Four of these let a forklift pick up a robot arm of 1,126 kg by its cast base. Each mates with an upright machined face that has two M16 threads, 56 mm apart one above the other and 26 mm deep. A tine 100 mm wide must slide through horizontally, along the face. If the load rocks onto two of the four, one carries 5.5 kN upward. They stay on the arm in a wet workshop; 240 are needed a year.

A tine needs a closed loop, and square tube is one already. It is sawn to 140 mm and drilled, with no welding.

The size follows from the tine and the screws. Tube of 127 × 127 × 7.94 mm is 111 mm wide inside. Low M16 heads take 9 mm of that and leave 102 for the tine. The wall against the base has two 17.5 mm holes, 56 mm apart. The opposite wall has two of 25 mm in line with them, through which the 24 mm heads and the key pass.

For strength, take the upper wall as a plain cantilever from the bolted side: 5,500 N × 61 mm, with the tine against the far wall, over a section of 140 × 7.94² / 6 = 1,471 mm³ gives 228 MPa, just below the 235 of S235. The other walls share the load, so the real stress is lower.

The part in OpenSCAD (millimetres):

```openscad
// Fork slot.

$fn = 96;

eps = 0.01;

SLOT_TUBE = [127, 127, 7.94];  // w, h, wall
SLOT_LENGTH = 140;
SLOT_BOLT = 28;
SLOT_CLEAR = 17.5;  // clears an M16 bolt
SLOT_ACCESS = 25;

// A rectangle with round corners about the origin.
module oblong(w, h, r) {
    offset(r) square([w - 2 * r, h - 2 * r], center = true);
}

// Along x, w across y.
module box_tube(w, h, wall, length) {
    rotate([90, 0, 90])
        linear_extrude(length, center = true)
            difference() {
                oblong(w, h, 1.5 * wall);
                oblong(w - 2 * wall, h - 2 * wall, 0.5 * wall);
            }
}

// Drilled along y through the wall that is centred on that y.
module wall_hole(y, z, d, wall) {
    translate([0, y, z])
        rotate([90, 0, 0])
            cylinder(d = d, h = wall + 2 * eps, center = true);
}

difference() {
    box_tube(SLOT_TUBE[0], SLOT_TUBE[1], SLOT_TUBE[2], SLOT_LENGTH);

    wall_middle = (SLOT_TUBE[0] - SLOT_TUBE[2]) / 2;
    for (z = [-SLOT_BOLT, SLOT_BOLT]) {
        wall_hole(-wall_middle, z, SLOT_CLEAR, SLOT_TUBE[2]);
        wall_hole(wall_middle, z, SLOT_ACCESS, SLOT_TUBE[2]);
    }
}
```
